Between a milling spindle's air-release cylinder and its flat rear cap goes a section that distributes water and air and lets the fitter reach the cable plugs. Zero is its front face, on the axis; the cap lies at +26. The section ahead has a sealed spigot, 91.9 x 4. Both neighbours span x −54 to 57, y ±57, +x corners cut 15, with M6 tie screws at (±40.5, ±40.5). Anodising insulates, so a serrated washer at each joint, on the screw at (−40.5, 40.5), 11 across and 0.8 thick when pressed flat, must earth the cap through this section; the front one lies in a recess in the section ahead. The release cylinder, 85.6 across, rises to 15; its sealed air tube, 9.8 across at (21.5, −15.5), rises to 21.5. Water at 5 bar goes between cap ports at (0, ±44) and 4 mm bores at (0, ±51), sealing air from (36, 0) to (51, 0), release air at 6 bar from (31, −23) to the tube. Port (31, 23) vents the inside. Plug sockets, 16 across at (−30.5, ±20), and a 16 mm spring on the axis need space below. Make 300 yearly.

Since the cap is flat, the seals and cross-channels are all cut into this part's rear face. Channels 4 wide and 3.5 deep lead from the ports to the offset bores. Each lies in a recess 24 across and 1.2 deep, so one O-ring surrounds port and bore together. The water recesses reach 54.7 mm from the axis, past the bore's edge at 53, and leave 2.3 mm to the outside.

From the front, a room of 86 mm is 17 deep, 2 mm more than the cylinder needs when it rises. The 9 mm roof above it holds a 10 mm socket for the air tube. The socket ends at 22, so the raised tube still has 0.5 mm.

A round window of 58 mm, centred at x −18.5, gives access to the plugs and lets the spring through. The O-ring groove round it starts at 63 mm, just outside the edges of both plug sockets.

The section is milled from 6061-T6 and anodised against coolant.

The part in OpenSCAD (millimetres):

```openscad
// Cylinder head.

$fn = 192;

WIDTH = 114;
PAD = 3;
CORNER = 15;
SEAM = 0.4;
HALF = WIDTH / 2;
HEAD_H = 26;
OUTLINE = [[PAD - HALF, -HALF], [HALF - CORNER, -HALF], [HALF, CORNER - HALF],
           [HALF, HALF - CORNER], [HALF - CORNER, HALF], [PAD - HALF, HALF]];
TIE = 40.5;
TIES = [[TIE, TIE], [-TIE, TIE], [-TIE, -TIE], [TIE, -TIE]];
COOLANT_PORTS = [[0, -44], [0, 44]];  // in, out
RELEASE_PORT = [31, -23];
SEAL_PORT = [36, 0];
VENT_PORT = [31, 23];  // the vent is piped to a dry place
CLEAR = 6.6;  // M6
PASSAGE_D = 4;
PASSAGE_R = 51;
COOLANT_IN = [0, -PASSAGE_R];
SEAL_AIR = [PASSAGE_R, 0];
COOLANT_OUT = [0, PASSAGE_R];
PASSAGES = [COOLANT_IN, SEAL_AIR, COOLANT_OUT];
RELEASE_AIR = [21.5, -15.5];
PORT_SEAL_D = 24;
SEAL_DEPTH = 1.2;
SEAL_WIDTH = 2;
LINK_DEPTH = 3.5;
PORT_SEALS = [[0, -42.7], [26, -20], [42.7, 0], [26, 20], [0, 42.7]];
LINKS = [[COOLANT_PORTS[0], COOLANT_IN], [RELEASE_PORT, RELEASE_AIR],
         [SEAL_PORT, SEAL_AIR], [COOLANT_PORTS[1], COOLANT_OUT]];
ROOM_D = 86;
SPIGOT_D = 92;
SPIGOT_H = 4;
ROOF = 9;
WINDOW = [-18.5, 0];  // under the connectors
WINDOW_D = 58;
WINDOW_DEPTH = 17;
WINDOW_SEAL_D = 63;
BOND = TIES[1];  // a serrated washer bites through the anodising at each joint, and earths the next section
BOND_D = 11.5;
BOND_T = 0.8;
TUBE_D = 10;
TUBE_SOCKET = 5;
REGISTER_H = SPIGOT_H + 0.5;
EPS = 0.01;

// Flat-bottomed holes between two heights.
module pockets(places, d, z0, z1) {
    for (p = places)
        translate([p[0], p[1], z0])
            cylinder(d = d, h = z1 - z0);
}

// A rear section with its seams, tie holes and passages.
module slice_of(height) {
    difference() {
        hull() {
            linear_extrude(height)
                offset(delta = -SEAM)
                    polygon(OUTLINE);
            translate([0, 0, SEAM])
                linear_extrude(height - 2 * SEAM)
                    polygon(OUTLINE);
        }
        pockets(TIES, CLEAR, -EPS, height + EPS);
        pockets([BOND], BOND_D, height - BOND_T, height + EPS);
        pockets(PASSAGES, PASSAGE_D, -EPS, height + EPS);
    }
}

// A blind bore from below, with its lead-in.
module mouth(d, depth, lead = 0.5) {
    rotate_extrude()
        polygon([[0, -EPS], [d / 2 + lead, -EPS], [d / 2 + lead, 0],
                 [d / 2, lead], [d / 2, depth], [0, depth]]);
}

module tube(d, bore, length) {
    linear_extrude(length)
        difference() {
            circle(d = d);
            circle(d = bore);
        }
}

difference() {
    slice_of(HEAD_H);
    mouth(SPIGOT_D, REGISTER_H, SEAM);
    pockets([[0, 0]], ROOM_D, -EPS, HEAD_H - ROOF);
    pockets([VENT_PORT, RELEASE_AIR], PASSAGE_D, -EPS, HEAD_H + EPS);
    translate([RELEASE_AIR[0], RELEASE_AIR[1], HEAD_H - ROOF])
        mouth(TUBE_D, TUBE_SOCKET);
    pockets(PORT_SEALS, PORT_SEAL_D, HEAD_H - SEAL_DEPTH, HEAD_H + EPS);
    for (link = LINKS)
        hull()
            pockets(link, PASSAGE_D, HEAD_H - LINK_DEPTH, HEAD_H + EPS);
    pockets([WINDOW], WINDOW_D, HEAD_H - WINDOW_DEPTH, HEAD_H + EPS);
    translate([WINDOW[0], WINDOW[1], HEAD_H - SEAL_DEPTH])
        tube(WINDOW_SEAL_D + 2 * SEAL_WIDTH, WINDOW_SEAL_D, SEAL_DEPTH + EPS);
}
```
